Please design the lower half of the gearbox that turns a robot vacuum's side brush. Datum: the motor's axis at x 0, and the chassis floor's upper face at z 0.

- Gears: on 2 mm steel pins, 14.8 mm long, at x 12.9, 27.3 and 42.9. They need z 2.15 to 13.85; the largest is 24.2 mm across. The pins' lower ends stand at z 0.6.
- Output shaft: 6 mm, glass-filled nylon, at x 58.8, in one piece with a gear 24.8 mm across, going down to the brush, whose hub begins at z −4.5.
- Chassis: 3 mm floor with an 11.3 mm hole under the output, and screw holes at x 8 and 50.8, y −12.75.
- Cover: carries the motor and the upper ends of the pins and the output shaft, closes at z 14, and has screw holes at x 8 and 50.8, y ±12.75. All screws are 2.2 mm thread-forming.

A jammed brush gives 0.4 N m. Hair, grit and damp come from below. Yearly need: 60,000.

The case must hold three pins and a shaft in line while a jammed brush twists it. Glass-filled nylon is stiff enough and also serves as the shaft's plain bearing, so nothing is pressed in. But the shaft is glass-filled nylon too, and dry the two would scour each other, so the bore must be greased at assembly. It is moulded as an open tub with 2 mm walls, 31 mm wide, which leaves about 1 mm round the largest gear.

The pins stand in blind holes 1.4 mm deep. They can't fall through, and dirt can't come up. The last pin puts about 17 N on its hole at stall: 17 / (2 × 1.4) = 6 MPa.

At the output, an 11 mm boss passes through the chassis floor and finds the case's place. Its bore is 6.2 mm long, which steadies the shaft close to the brush, and it ends 0.3 mm above the hub.

The four cover bosses stand where neighbouring gears leave corners free. Two of them are also open from below for the chassis screws. Those sit 42.8 mm apart, so 0.4 N m loads each with only 9 N.

CAD program (CadQuery, mm):

```python
"""Side gear case."""

from math import radians, tan
import cadquery as cq

DRAFT = 0.6
SMALL_PILOT = 1.75
SMALL_BOSS = 5.2
MODULE = 0.6
PINION_TEETH = 13
OUTPUT_TEETH = 40
FIRST_GEAR, SECOND_GEAR, THIRD_GEAR = (30, 14), (34, 13), (39, 13)  # teeth of wheel and pinion
LONG_MESHES = [(PINION_TEETH, FIRST_GEAR[0]), (FIRST_GEAR[1], SECOND_GEAR[0]), (SECOND_GEAR[1], THIRD_GEAR[0]), (THIRD_GEAR[1], OUTPUT_TEETH)]  # 51.7 to 1
GEAR_PIN = 2
GEAR_PIN_L = 14.8
CASE_R, CASE_WALL, CASE_H, CASE_SCREW_X, CASE_SCREW_Y = 15.5, 2, 14, 8, 12.75
CASE_TOP = CASE_H + CASE_WALL
PIN_FLOOR = (CASE_TOP - GEAR_PIN_L) / 2  # the gears' pins stand in blind holes at both ends
LONG_AXES = [MODULE * sum(map(sum, LONG_MESHES[:k])) / 2 for k in range(5)]
AXLE_D = 6
BEARING_W = 5
BOSS_END = CASE_WALL - BEARING_W - 1.2
ARM_L = LONG_AXES[-1]


def lean(height):
    """How far a drafted face moves over a height."""
    return height * tan(radians(DRAFT))


def posts(points, d, start, end, draft=DRAFT):
    return (
        cq.Workplane("XY", origin=(0, 0, start))
        .pushPoints(points)
        .circle(d / 2)
        .extrude(end - start, taper=draft)
    )


def case_screws(axes):
    return [(x, y) for x in (CASE_SCREW_X, axes[-1] - CASE_SCREW_X) for y in (CASE_SCREW_Y, -CASE_SCREW_Y)]


SIDE_CASE_FEET = [(x, y) for x, y in case_screws(LONG_AXES) if y < 0]


def case_outline(axes, start, end, inset=0):
    d = 2 * (CASE_R - inset)
    return (
        cq.Workplane("XY", origin=(axes[-1] / 2, 0, start))
        .slot2D(axes[-1] + d, d)
        .extrude(end - start, taper=DRAFT)
    )


def case_body(axes):
    """The tub of a gear case, with its screw bosses and pin holes."""
    return (
        case_outline(axes, 0, CASE_H)
        .cut(case_outline(axes, CASE_H, CASE_WALL, CASE_WALL))
        .union(posts(case_screws(axes), SMALL_BOSS - 0.2, CASE_WALL, CASE_H))
        .cut(posts(case_screws(axes), SMALL_PILOT + lean(5), CASE_H, CASE_WALL + 2))
        .cut(posts([(x, 0) for x in axes[1:-1]], GEAR_PIN + 0.04, PIN_FLOOR, CASE_WALL, draft=0))
    )


result = (
    case_body(LONG_AXES)
    .cut(posts(SIDE_CASE_FEET, SMALL_PILOT + lean(5), 0, CASE_H / 2))
    .union(posts([(ARM_L, 0)], 11, 0, BOSS_END))
    .cut(posts([(ARM_L, 0)], AXLE_D + 0.25, CASE_WALL, BOSS_END))
)
```
